Three hardened posts, 25 mm across, guide the lift of a rack-carrying robot. Each needs a foot that holds it upright on the base plate; 900 feet a year.

Heights are from the plate's top face. The plate offers a milled seat, 72 mm across and 1.5 mm deep, and four M8 threads on a 55 mm circle. The post's lower end is at 6.5 mm and has a collar screwed under it, 36 mm across and 6 mm thick, which must find room.

The foot also ends the downward travel: the carriage's bush may come down to 81 mm, onto a 3 mm rubber washer 36 mm across.

In a stop the carriage pushes the post sideways with 700 N at 230 mm. If the lift overruns, it presses down on the foot, or pulls the post up, with 4 kN. Nobody should have to align anything by hand.

The lower stop fixes the top at 81 − 3 = 78 mm, and I use all that height to grip the post. The foot is turned from C45 with flange, bore and recess on one axis, so the post stands as square as the milled seat.

The flange is 71.92 mm across and drops into the seat with 0.08 mm of play, which sets the position. The bore is 0.03 mm under the post's 25 mm and holds it over 71.5 mm. The press fit grips with about 70 MPa, and at a friction of 0.1 that holds 70 × π × 25 × 71.5 × 0.1 = 39 kN, well over the 4 kN pull. But a bore turned 0.03 mm too wide would lose all of it, so the collar sits in a 37 mm recess from below and bears on its roof.

The body is 38 mm across: wide enough for the rubber washer, and clear of the M8 heads. The side push makes 700 × 0.23 = 161 N m, about 1.3 kN on each of the two far screws.

The model, in CadQuery:

```python
"""Post foot. Its top is the lift's lower stop; a collar in its recess keeps the post from being drawn out."""

import math
import cadquery as cq


def polar(r, angle):
    return r * math.cos(math.radians(angle)), r * math.sin(math.radians(angle))


def circle_of(d, count, first=0):
    return [polar(d / 2, first + 360 * k / count) for k in range(count)]


CLEARANCE = {3: 3.4, 4: 4.5, 5: 5.5, 6: 6.6, 8: 9}
LEAD_IN = 0.5  # chamfer of bores and shaft ends
SLIP = 0.04
PRESS = 0.03
FLOOR_GAP = 20
BASE_T = 10
BASE_Z = FLOOR_GAP + BASE_T
SPOT_FACE = 1.5  # depth of the plate's seat, milled after welding
FLANGE_T = 10
POST_D = 25
FOOT_FLANGE_D = 72
FOOT_D = 38
FOOT_H = 78
FOOT_SCREWS = circle_of(55, 4, 45)
STOP_D = 36
STOP_T = 6
POST_Z = BASE_Z + STOP_T + 0.5

smallest = cq.selectors.RadiusNthSelector(0)
largest = cq.selectors.RadiusNthSelector(-1)

foot = (
    cq.Workplane("XY")
    .workplane(offset=-SPOT_FACE)
    .circle(FOOT_FLANGE_D / 2 - SLIP)
    .extrude(SPOT_FACE + FLANGE_T)
    .faces(">Z")
    .workplane()
    .circle(FOOT_D / 2)
    .extrude(FOOT_H - FLANGE_T)
    .faces(">Z")
    .workplane()
    .hole(POST_D - PRESS)
    .faces("<Z")
    .workplane()
    .hole(STOP_D + 1, SPOT_FACE + POST_Z - BASE_Z)
)

# both ends of the bore, both rims of the flange, the recess's mouth and the top
foot = foot.edges("%CIRCLE").edges(smallest).chamfer(LEAD_IN)
foot = foot.edges("%CIRCLE").edges(largest).chamfer(LEAD_IN)
foot = foot.faces("<Z").edges(smallest).chamfer(LEAD_IN)
foot = foot.faces(">Z").edges(largest).chamfer(LEAD_IN)

foot = foot.faces("<Z").workplane().pushPoints(FOOT_SCREWS).hole(CLEARANCE[8])

result = foot
```
